A connector box on our robot has a spare opening for an extra motor connector. Until a customer needs it, the opening must be covered so that nobody can touch the wires behind, which carry 400 V. The box itself is earthed.

The opening is 35 mm wide and 112 mm high, in a flat steel face 2 mm thick. From its centre, two M4 nuts are welded behind the face at 66 mm above and below. The screws are M4 × 10. The nearest connector's flange begins 97 mm to one side.

There is no load beyond a knock from a tool or a boot. The cover sees dust and some spray but need not seal. A fitter must be able to take it off from outside. One goes on every robot, so 300 a year.

A flat cover with two holes is simply laser-cut from sheet. Mild steel is enough once it is powder coated. A loose wire could make a fully coated cover live, so the powder is masked off in a 9 mm circle round each hole on the outside: the 7 mm screw heads then sit on bare metal and earth the cover through the welded nuts.

At 45 × 148 mm it overlaps the opening by 5 mm at each side and 18 mm at each end. The ends need more because the screws sit there: each 4.5 mm hole is centred 8 mm from the plate's end, and the screw head bears fully on metal.

I choose 3 mm so that a kick does not dent the long unsupported middle. With the 2 mm face, that leaves 5 mm of the 10 mm screw for the nut. The corners have a 3 mm radius so that they do not cut a hand.

The model, in build123d:

```python
"""Blank plate."""

import math
from collections import namedtuple
from build123d import *

X, Y, Z = Vector(1, 0, 0), Vector(0, 1, 0), Vector(0, 0, 1)


def frame(at, z, x=None):
    """A place whose z axis points along z."""
    z = Vector(z)
    return Plane(origin=at, z_dir=z, x_dir=x or (X if abs(z.X) < 1e-9 else Z.cross(z))).location


PITCH = {3: 0.5, 4: 0.7, 5: 0.8, 6: 1, 8: 1.25, 10: 1.5, 12: 1.75, 16: 2, 20: 2.5}
CLEAR = {3: 3.4, 4: 4.5, 5: 5.5, 6: 6.6, 8: 9, 10: 11, 12: 13.5, 16: 17.5, 20: 22}
HEAD = {3: 5.5, 4: 7, 5: 8.5, 6: 10, 8: 13, 10: 16, 12: 18, 16: 24, 20: 30}


def polar(r, angle):
    return r * math.cos(math.radians(angle)), r * math.sin(math.radians(angle))


def corners(w, h, x=0, y=0):
    return [(x + i * w / 2, y + j * h / 2) for i, j in ((-1, -1), (1, -1), (1, 1), (-1, 1))]


def point(place, *p):
    return (place * Pos(*p)).position


def way(place, v):
    return point(place, v) - place.position


def outline(points):
    """A face through corners (x, y), or (x, y, radius) where they are rounded."""
    p, stops, edges = [Vector(*q[:2]) for q in points], [], []
    for k, q in enumerate(points):
        a, b = (p[k - 1] - p[k]).normalized(), (p[(k + 1) % len(p)] - p[k]).normalized()
        if len(q) > 2 and q[2]:
            half = math.acos(a.dot(b)) / 2
            back = q[2] / math.tan(half)
            stops.append([p[k] + a * back, p[k] + (a + b).normalized() * (q[2] / math.sin(half) - q[2]), p[k] + b * back])
        else:
            stops.append([p[k]])
    for here, following in zip(stops, stops[1:] + stops[:1]):
        if len(here) == 3:
            edges.append(Edge.make_three_point_arc(*here))
        if (here[-1] - following[0]).length > 1e-6:
            edges.append(Edge.make_line(here[-1], following[0]))
    return Face(Wire(edges))


def oblong(w, h, r=0, x=0, y=0):
    return outline([(*c, r) for c in corners(w, h, x, y)])


def disc(d, x=0, y=0):
    return Pos(x, y) * Face(Wire.make_circle(d / 2))


def hull(*circles):
    """The face that a band round circles (x, y, r), given anticlockwise, encloses."""
    pairs = list(zip(circles, circles[1:] + circles[:1]))
    leave = [math.degrees(math.atan2(b[1] - a[1], b[0] - a[0]) - math.acos((a[2] - b[2]) / math.dist(a[:2], b[:2]))) for a, b in pairs]
    edges = []
    for k, (a, b) in enumerate(pairs):
        span = (leave[k] - leave[k - 1]) % 360
        arc = [Vector(*a[:2]) + polar(a[2], leave[k] - span * f) for f in (1, 0.5, 0)]
        edges += [Edge.make_three_point_arc(*arc), Edge.make_line(arc[2], Vector(*b[:2]) + polar(b[2], leave[k]))]
    return Face(Wire(edges))


def half_section(points):
    """The sketch of a round piece from corners (r, z), to be revolved about Z."""
    return Plane.XZ * outline(points)


def turned(points, at=Location()):
    return at * Rot(0, 0, 200) * Solid.revolve(half_section(points), 360, Axis.Z)


def slab(sketch, z0, z1, at=Location(), low=0, high=0):
    """A sketch extruded from z0 to z1, its lower and upper edges rounded."""
    solid = Solid.extrude(Pos(0, 0, z0) * sketch, Z * (z1 - z0))
    for radius, end in ((low, 0), (high, -1)):
        if radius:
            solid = solid.fillet(radius, solid.faces().sort_by(Axis.Z)[end].edges())
    return at * solid


def cut(*solids):
    add(list(solids), mode=Mode.SUBTRACT)


Drilled = namedtuple("Drilled", "at along d depth thread full pitch flat", defaults=(0, 0, 0, False))


def tapped(at, along, thread, full, pitch=None):
    pitch = pitch or PITCH[thread]
    return Drilled(Vector(at), Vector(along), round(thread - pitch + 0.01, 1), full + 3 * pitch, thread, full, pitch)


class Slotted(Drilled):
    """A dowel's hole, drawn out 1 mm along the radius; this plate has none."""


def drill(holes):
    tools = [slab(hull((-0.5, 0, h.d / 2), (0.5, 0, h.d / 2)), -0.5, h.depth, frame(h.at, h.along, (h.at.X, h.at.Y, 0))) for h in holes if isinstance(h, Slotted)]
    for h in (h for h in holes if not isinstance(h, Slotted)):
        mouth = [(h.thread / 2, -0.5), (h.thread / 2, h.full), (h.d / 2, h.full)] if h.thread else [(h.d / 2, -0.5)]
        tip = h.depth + (0 if h.flat else 0.3 * h.d)
        tools.append(turned([(0, -0.5), *mouth, (h.d / 2, h.depth), (0, tip)], frame(h.at, h.along)))
    cut(*tools)


def seen_from(place, holes):
    """Holes of a link's frame, in the frame of the piece at that place."""
    return [h._replace(at=point(place.inverse(), h.at), along=way(place.inverse(), h.along)) for h in holes]


class Screws:
    """A pattern of ISO 4762 screws, class 12.9, set with thread lock: their heads bear on the plane "on", and they pass through "grip"."""

    def __init__(self, size, length, grip, on, spots):
        self.size, self.length, self.grip, self.out = size, length, grip, way(on, Z)
        self.places = [on * Pos(*spot) for spot in spots]
        self.clear = [Drilled(p.position, -self.out, CLEAR[size], grip + 0.5) for p in self.places]
        self.taps = [tapped(point(p, 0, 0, -grip), -self.out, size, length - grip + 2 * PITCH[size]) for p in self.places]

    def sunk(self, depth):
        return [Drilled(h.at + self.out * depth, h.along, HEAD[self.size] + 2, depth, flat=True) for h in self.clear] + self.clear


PANEL_X = -480
SHEET = 3
Sheet = namedtuple("Sheet", "t plate walls holes", defaults=((), ()))


def pierced(sketch, screws, at):
    """A sketch with the clearance holes of a screw pattern; at is where the sketch lies."""
    return sketch - [disc(h.d, h.at.X, h.at.Y) for h in seen_from(at, screws.clear)]


PANEL_AT = frame((PANEL_X, 0, 0), X, Y)
JUNCTION_D = 70
JUNCTION_SPOT = (-78, 355)
JUNCTION_AT = PANEL_AT * Pos(*JUNCTION_SPOT, -JUNCTION_D)
BLANK_AT = JUNCTION_AT * frame((-96, 0, 0), -Z, -X)  # cover of the opening for a further axis's inlet
BLANK_SCREWS = Screws(4, 10, 2 + SHEET, BLANK_AT * Pos(0, 0, SHEET), [(0, -66), (0, 66)])
BLANK_PLATE = Sheet(SHEET, pierced(oblong(45, 148, 3), BLANK_SCREWS, BLANK_AT))
s = BLANK_PLATE

with BuildPart() as piece:
    extrude(s.plate, s.t, Z)
    for w in s.walls:
        edge = Vector(*w.b) - w.a
        out = edge.normalized().cross(Z)
        at = frame(w.a, out, edge)
        revolve(at * oblong(edge.length, s.t, 0, edge.length / 2, s.t / 2), Axis((*w.a, 2 * s.t), -edge), 90)
        extrude(at * Pos(0, 0, s.t) * w.sketch, s.t, out)
    if s.holes:
        drill(s.holes)

result = piece.part
```
